Two ball bearings, 35 mm outside and 10 mm wide, carry a lead screw in one plain 35 mm bore, and their outer rings must be held apart. From the lip at the bore's inner end the rings occupy 0 to 10 mm and 28 to 38 mm; a cover plate closes the stack at 38 mm. Between the bearings a sleeve of 22.5 mm diameter turns with the screw at about 170 rpm and holds the inner rings 18 mm apart. The screw pushes with about 100 N in either direction, and grease from nearby gears may get in. One is needed per machine, 60 a year.

A fixed shoulder between the bearings would do this job, but the housing would then have to be bored from both ends. With a loose ring the bore stays plain and both seats are cut in one pass, so they are in line.

I turn the ring from C45 tube, which leaves little to bore out, and blacken it. It is 18 mm long, the same as the sleeve between the inner rings. If the two lengths differed, clamping the stack would press the balls sideways. Turned to ordinary tolerances they could differ by 0.2 mm, more than the play in the bearings. So I part the ring off 0.5 mm too long, measure its sleeve with a micrometer and face the ring to within 0.02 mm of that length. The two are then tied together until they are fitted, as another sleeve would not match. The model has the nominal length, and a comment there calls for the facing.

The outside is 34.9 mm, so the ring slides into the 35 mm bore by hand and still lies central. The 30 mm bore keeps it 3.75 mm clear of the turning sleeve and leaves a wall of 2.45 mm.

Load does not decide the wall: inside the 0.3 mm chamfers each face has about 217 mm2, and 100 N / 217 mm2 is under 0.5 MPa. The chamfers ease the ring into the bore.

CAD program (build123d, mm):

```python
"""Bearing spacer. z runs along the screw toward the cover plate; z = 0 lies 10 mm from the lip."""

import math
from build123d import *

TRAVERSE_SEAT = 35
TRAVERSE_SEAT_W = 10
BEARING_BLOCK_X = (92, 130)
TRAVERSE_SHOULDER = 31
X, Y, Z = Vector(1, 0, 0), Vector(0, 1, 0), Vector(0, 0, 1)
CUT = Mode.SUBTRACT
WAYS = {"x": X, "y": Y, "z": Z}
VIEWS = {"x": Plane.YZ, "y": Plane.XZ, "z": Plane.XY}  # sketches are (y, z), (x, z) and (x, y)


def sketch_plane(axis, at):
    return Plane(WAYS[axis] * at, VIEWS[axis].x_dir, VIEWS[axis].z_dir)


def outline(corners):
    """A face through the corners (u, v); a third number rounds that corner."""
    points, runs = [Vector(*c[:2]) for c in corners], []
    for k, (corner, here) in enumerate(zip(corners, points)):
        if len(corner) == 2 or not corner[2]:
            runs.append((here,))
            continue
        back, ahead = (points[k - 1] - here).normalized(), (points[(k + 1) % len(points)] - here).normalized()
        half = math.radians(back.get_angle(ahead)) / 2
        leg, rise = corner[2] / math.tan(half), corner[2] / math.sin(half) - corner[2]
        runs.append((here + back * leg, here + (back + ahead).normalized() * rise, here + ahead * leg))
    edges = []
    for run, following in zip(runs, runs[1:] + runs[:1]):
        if len(run) == 3:
            edges.append(Edge.make_three_point_arc(*run))
        if (following[0] - run[-1]).length > 1e-6:
            edges.append(Edge.make_line(run[-1], following[0]))
    return Face(Wire(edges))


def rounds(axis, centres, d, extent, mode=Mode.ADD):
    """A pattern of bosses or holes along an axis."""
    with BuildSketch(sketch_plane(axis, min(extent))) as section:
        with Locations(*centres):
            Circle(d / 2)
    extrude(section.sketch, max(extent) - min(extent), WAYS[axis], mode=mode)


def disc(d, extent, mode=Mode.ADD):
    rounds("z", [(0, 0)], d, extent, mode)


def turned(profile, mode=Mode.ADD):
    """A profile (r, z), revolved about z."""
    with BuildSketch(Plane.XZ) as section:
        add(outline(profile))
    revolve(section.sketch, Axis.Z, mode=mode)


def stepped(start, *steps, lead_in=0.5):
    """A shaft along z: each step is (diameter, where it ends); both ends are chamfered."""
    profile, z = [], start
    for d, end in steps:
        profile += [(d / 2, z), (d / 2, end)]
        z = end
    first, last = profile[0][0], profile[-1][0]
    turned([(0, start), (first - lead_in, start), (first, start + lead_in), *profile[1:-1], (last, z - lead_in), (last - lead_in, z), (0, z)])


length = BEARING_BLOCK_X[1] - BEARING_BLOCK_X[0] - 2 * TRAVERSE_SEAT_W  # nominal; face each ring to within 0.02 of its own sleeve's length, and keep the two as a pair
with BuildPart() as spacer:  # between the outer rings in the bearing block
    stepped(0, (TRAVERSE_SEAT - 0.1, length), lead_in=0.3)
    disc(TRAVERSE_SHOULDER - 1, (0, length), CUT)

result = spacer.part
```
